Inside each of two thin-walled columns, a stiff member must hold one bearing of a tilting drum and bring its forces down to the deck, 395 below the tilt axis. From that axis, with y up, it takes a bearing housing 74 across on four M5 screws on a 92 circle. One column also has a gearbox bracket on four M5 screws at (±35, ±108); the other has two 25 mm stop pins at radius 70, at 39.5 and 140.5 degrees from horizontal, and two sensors on M4 screws at (±82.9, 22.7). The column's wall lies flat against it, with 89 free behind. Each bearing carries 250 N, the drive's reaction peaks at 150 N m and a stop pin then sees 2.1 kN. Wash water may get in; 600 a year.

One part with both hole patterns serves both columns, which doubles the batch and leaves nothing to mix up. It is a channel of 6 mm 304, 210 wide and 530 tall with 36 flanges, laser-cut and folded at an inside radius of 9. It stands on the deck and ends 135 above the axis, past the upper bracket screws.

The 6 mm web gives an M5 screw seven threads, so no nuts are needed behind it. The housing drops into a 74.3 hole and the stop pins into 25.2 holes, where they can be plug-welded.

Below the bearing a 140 x 215 window takes out 1.4 kg. The two legs beside it, about 186 between centres, carry the 150 N m as 150 / 0.186 = 806 N each. On some 360 mm² that is 2 MPa, so the window costs no strength that matters.

The part in build123d (millimetres):

```python
"""Column frame."""

from build123d import *

SHEET = 1.5
DECK_Z = 580
BAY_HALF = 252
TILT_Z = 975
TILT_MOST = 215
Z = Vector(0, 0, 1)
CUT = Mode.SUBTRACT


def within(frames, places):
    frames = frames if isinstance(frames, list) else [frames]
    return [frame * place for frame in frames for place in places]


def circle_of(count, radius, z=0, first=0):
    return [Rot(0, 0, first + 360 * k / count) * Pos(radius, 0, z) for k in range(count)]


def corners_of(a, b, z=0):
    return [Pos(i * a / 2, j * b / 2, z) for i in (-1, 1) for j in (-1, 1)]


HERE = Location()


def outline(corners):
    """A sketch through corners (x, y) or (x, y, radius)."""
    with BuildSketch() as sketch:
        Polygon(*[c[:2] for c in corners], align=None)
        for c in corners:
            if len(c) > 2 and c[2]:
                fillet(sketch.vertices().sort_by_distance((c[0], c[1], 0))[0], c[2])
    return sketch.sketch


def rect(x0, x1, y0, y1, r=0):
    return [(x0, y0, r), (x1, y0, r), (x1, y1, r), (x0, y1, r)]


def at_y(y):
    """Sketches are x and z, and grow toward -y, which is down here."""
    return Plane.XZ.offset(-y)


def at_z(z):
    return Plane.XY.offset(z)


def plate(plane, corners, thickness, mode=Mode.ADD):
    extrude(plane * outline(corners), thickness, dir=plane.z_dir, mode=mode)


def boss(d, z0, z1, places=(HERE,), mode=Mode.ADD):
    with Locations(*[place * Pos(0, 0, (z0 + z1) / 2) for place in places]):
        Cylinder(d / 2, abs(z1 - z0), mode=mode)


def holes(places, d, depth=8):
    """Plain holes under the heads of screws at these places."""
    boss(d, -depth, 1, places, CUT)


def bent_section(path, t):
    """Section of bent sheet. The metal lies left of the path; a corner's third number is its inside radius, else t."""
    points = [Vector(*p[:2]) for p in path]
    ways = [(b - a).normalized() for a, b in zip(points, points[1:])]
    near, far = [], []
    for k, point in enumerate(points):
        before, after = ways[max(k - 1, 0)], ways[min(k, len(ways) - 1)]
        other = point + Z.cross(before + after) * (t / (1 + before.dot(after)))
        r, turn = path[k][2] if len(path[k]) > 2 else t, before.cross(after).Z
        radii = (0, 0) if abs(turn) < 1e-6 else (r + t, r) if turn > 0 else (r, r + t)
        near.append((point.X, point.Y, radii[0]))
        far.append((other.X, other.Y, radii[1]))
    return near + far[::-1]


def folded(plane, path, t, length):
    plate(plane, bent_section(path, t), length)


WALL_IN = BAY_HALF + SHEET  # from the middle of the bay to the inside of a column
HOUSING_D, WEB_T, FLANGE_T, TORQUE_T = 74, 6, 11, 5
WEB_Z = WALL_IN + WEB_T
HOUSING_SCREWS = circle_of(4, 46, WEB_Z + FLANGE_T)
TORQUE_SCREWS = corners_of(70, 216, WEB_Z + TORQUE_T)
STOP_R = 70
LIMIT_R = 85
TILT_STOP_D = 25
LIMITS = [Rot(0, 0, 270 + side * (TILT_MOST / 2 + 6.5)) * Pos(LIMIT_R, 0, WEB_Z) * Rot(0, 0, -90 * side) for side in (1, -1)]  # they trip 1.5 degrees past each end of the range
TILT_STOPS = [Rot(0, 0, 270 + side * (TILT_MOST / 2 + 22)) * Pos(STOP_R, 0, WEB_Z) for side in (1, -1)]  # met 3 degrees past each end
LIMIT_SCREW = Pos(13, 0, 4)
FRAME_HALF, FRAME_FLANGE = 105, 36

with BuildPart() as part:
    folded(at_y(135), [(-FRAME_HALF, WALL_IN + FRAME_FLANGE), (-FRAME_HALF, WALL_IN, 9), (FRAME_HALF, WALL_IN, 9), (FRAME_HALF, WALL_IN + FRAME_FLANGE)], WEB_T, 135 + TILT_Z - DECK_Z)
    boss(HOUSING_D + 0.3, WALL_IN, WEB_Z, mode=CUT)
    plate(at_z(WALL_IN), rect(-70, 70, -360, -145, 25), WEB_T, CUT)
    holes(HOUSING_SCREWS + TORQUE_SCREWS, 5, 18)
    holes(TILT_STOPS, TILT_STOP_D + 0.2)
    holes(within(LIMITS, [LIMIT_SCREW]), 4, 12)

result = part.part
```
